The pin carries a solenoid's push from its armature to a valve spool. Datum: the valve body's end face, z away from the body.

At rest the spool's end is at z = -7.5, and the pin must stop 0.2 mm short of it. The armature's face is then at z = 27.0. It has a 4.00 hole, reamed 9 deep. A brass shim, 9 across, 0.3 thick with a 4.1 hole, lies on that face and has to be kept there. Between the two, the pin passes through a 6.5 hole in the iron pole; oil must flow through the same hole. The whole moves 3.2 mm toward the spool.

The push can reach 160 N if the spool sticks while the coil is cold. The pin crosses the magnet's working gap and must not lead flux across it. It runs in oil. We need 60,000 a year.

It must not be magnetic, so I use stainless 304. Hard drawing would make it partly magnetic, so the rod is ordered annealed, with only a light last draw to size. Drawn rod of 5.5 mm needs no turning over most of its length and leaves 0.5 mm all round in the pole for oil.

From the tip at z = -7.3 to the shim's face at 26.7 is 34.0 mm. There the pin steps down to 4.015 for 8 mm, 0.015 tight in the armature's hole, with 1.3 mm of reamed depth to spare. Total length is 42 mm.

The shoulder does two jobs. It traps the shim against the armature, and it takes the push: 160 N on the ring between 4.1 and 5.5 mm is 15 N/mm². The press fit only has to keep the pin in place. Seat and tip are ground, because their distance sets the 0.2 mm of play. Both ends have 0.3 chamfers.

CAD program (OpenSCAD, mm):

```openscad
// Push pin. Its shoulder holds the shim on the armature.
// Here z = 0 is the pin's tip, which rests at PIN_AT from the body's end face.

$fn = 96;

BREAK = 0.3;
NOSE_L = 7.5;
STROKE = 3;
FREE_PLAY = 0.2;
POLE_FACE = 23.5;
SHIM_T = 0.3;
TRAVEL = STROKE + FREE_PLAY;
ARMATURE_AT = POLE_FACE + SHIM_T + TRAVEL;
PIN_D = 5.5;
PIN_END_D = 4.015;
PIN_GRIP = 8;
PIN_AT = FREE_PLAY - NOSE_L;
PIN_SHOULDER = ARMATURE_AT - SHIM_T - PIN_AT;
PIN_L = PIN_SHOULDER + PIN_GRIP;

module pin() {
    rotate_extrude()
        polygon([
            [0, 0],
            [PIN_D / 2 - BREAK, 0],
            [PIN_D / 2, BREAK],
            [PIN_D / 2, PIN_SHOULDER],
            [PIN_END_D / 2, PIN_SHOULDER],
            [PIN_END_D / 2, PIN_L - BREAK],
            [PIN_END_D / 2 - BREAK, PIN_L],
            [0, PIN_L]
        ]);
}

pin();
```
